- 400 needed a year.
- Job: close the undriven end of a small motorised slide, stop its carriage if a limit switch fails, and hold one end of a connector box.
- Datum: the face against the frame is y 0, outward is negative; x from the middle; z up from the slide's underside.
- Frame end: 95 wide, 37 high, M5 threads at x ±39.5, z 6.5 and 23.5. Two 3 mm dowels stand 4 proud at x ±29.5, z 6.5.
- Connector box: its flange bridges the joint on the side face x 47.5 and takes an M3 screw at y −7.5, z 15.
- The carriage strikes with up to 400 N (250 from its drive, and 150 of load when the slide stands upright with this end down): its deck between z 40 and 49, its nut boss (x ±14) from z 9 up.
- The drive screw ends 11 short of this face and needs no support.
- A dust lid may rest at z 50 on two M3, 64 apart.
- Room above ends at z 55. Dust and spatter.

With no screw to support, this is a closed plate, 95 × 50 × 11, milled on both faces from 6061 flat bar and anodised.

Its width equals the frame's, so the connector box's flange lies flat across the joint. The box's M3 thread enters the edge at z 15, midway between the frame screws at 6.5 and 23.5, and so misses both. At 7.5 mm from the inner face it leaves 2 mm of metal to the outer one.

Four counterbores, 9.5 wide and 5.5 deep, sink the M5 heads. The dowel holes are blind, 5 deep for pins that stand 4 proud, so the outer face stays closed to dust.

The 50 mm height covers the full thickness of the deck when a carriage overruns, and the top edge takes the two lid screws in threads 6 deep. The edge holes are drilled in a jig.

The plate alone leaves a finger trap. With the lid off, the carriage closes the open gap in front of it to about 5 mm at the limit switch, and to nothing if the switch fails, with up to 400 N. The lid must therefore be on before the slide runs under power. It covers the gap from above only: the slots at its sides, 13 high between the frame's walls and the lid, must stay open for the deck to run in, and need a warning label against crushed fingers.

Both are asked of the neighbours' designers. The lid is stainless sheet 1.5 thick, 76 wide like this plate's top edge, and 152 long to lie on both end plates, 1 above the deck. Two M3 × 6 button head screws hold it at each end, with 4.5 of thread in the plate; their heads end at z 53.2, below the limit of 55. The label is a yellow triangle for crushed hands, 20 wide, below each slot at this end: one on the frame's wall at x −47.5, one on the upper side of the connector box. It only warns: a finger put into a slot can still be crushed.

CAD program (OpenSCAD, mm):

```openscad
// Free end plate.

$fn = 96;

BASE_W = 95;
BASE_L = 130;
END_SCREW_X = 39.5;
END_SCREW_Z = [6.5, 23.5];
DOWEL_X = 29.5;  // free end: a plate fits its own end only
DOWEL_DEPTH = 5;
DOWEL_SLIP = 3.02;
END_T = 11;
END_H = 50;
END_CORNER = 9.5;
END_BORE = 9.5;
END_BORE_DEPTH = 5.5;
LID_PITCH = 64;  // M3 for the dust lid. It must be on before the slide runs, to keep fingers out of the gap from above
LID_THREAD = 6;
BOX_Y = -56;
BOX_Z = 15;
BOX_SCREW_PITCH = 33;
BOX_THREAD = 7.5;
M3 = 3;
M3_PITCH = 0.5;
M3_CORE = 2.5;
M5_CLEAR = 5.5;
REAM_DRILL = 2.8;
RUN_OUT = 3;    // pitches drilled past a thread
REAM_ROOM = 1;  // mm past a reamer
POINT = 0.3;    // a drill's point, in diameters
EDGE = 0.3;
BOX_SCREW_Y = BOX_Y - BOX_SCREW_PITCH / 2;
EPS = 0.01;

// A hole down from its place, through [diameter, depth] corners.
module stepped_hole(corners) {
    last = corners[len(corners) - 1];
    rotate_extrude()
        polygon([
            [0, EPS],
            [corners[0][0] / 2, EPS],
            for (c = corners) [c[0] / 2, -c[1]],
            if (last[0] > 0) [0, -last[1]]
        ]);
}

// A blind hole with a chamfered mouth; its core is drilled deeper.
module blind_hole(d, depth, core, drilled) {
    stepped_hole([
        [d + 2 * EDGE, 0], [d, EDGE], [d, depth],
        [core, depth], [core, drilled], [0, drilled + POINT * core]
    ]);
}

// A metric tapped hole.
module tapped_hole(depth) {
    blind_hole(M3, depth, M3_CORE, depth + RUN_OUT * M3_PITCH);
}

// A reamed hole.
module dowel_hole(d, depth) {
    blind_hole(d, depth, REAM_DRILL, depth + REAM_ROOM);
}

module counterbored_hole(d, depth, bore, bore_depth) {
    stepped_hole([[bore, 0], [bore, bore_depth], [d, bore_depth], [d, depth + EPS]]);
}

module end_outline() {
    polygon([
        [-BASE_W / 2, 0], [BASE_W / 2, 0],
        [BASE_W / 2, END_H - END_CORNER], [BASE_W / 2 - END_CORNER, END_H],
        [END_CORNER - BASE_W / 2, END_H], [-BASE_W / 2, END_H - END_CORNER]
    ]);
}

// The plate with chamfered edges. The inner face is y = 0.
module end_blank() {
    rotate([90, 0, 0])
        hull() {
            linear_extrude(END_T)
                offset(delta = -EDGE) end_outline();
            translate([0, 0, EDGE])
                linear_extrude(END_T - 2 * EDGE) end_outline();
        }
}

difference() {
    end_blank();

    for (side = [-1, 1]) {
        for (z = END_SCREW_Z)
            translate([side * END_SCREW_X, -END_T, z])
                rotate([90, 0, 0])
                    counterbored_hole(M5_CLEAR, END_T, END_BORE, END_BORE_DEPTH);

        translate([side * LID_PITCH / 2, -END_T / 2, END_H])
            tapped_hole(LID_THREAD);

        translate([side * DOWEL_X, 0, END_SCREW_Z[0]])
            rotate([-90, 0, 0])
                dowel_hole(DOWEL_SLIP, DOWEL_DEPTH);
    }

    translate([BASE_W / 2, BOX_SCREW_Y + BASE_L / 2, BOX_Z])
        rotate([0, 90, 0])
            tapped_hole(BOX_THREAD);
}
```
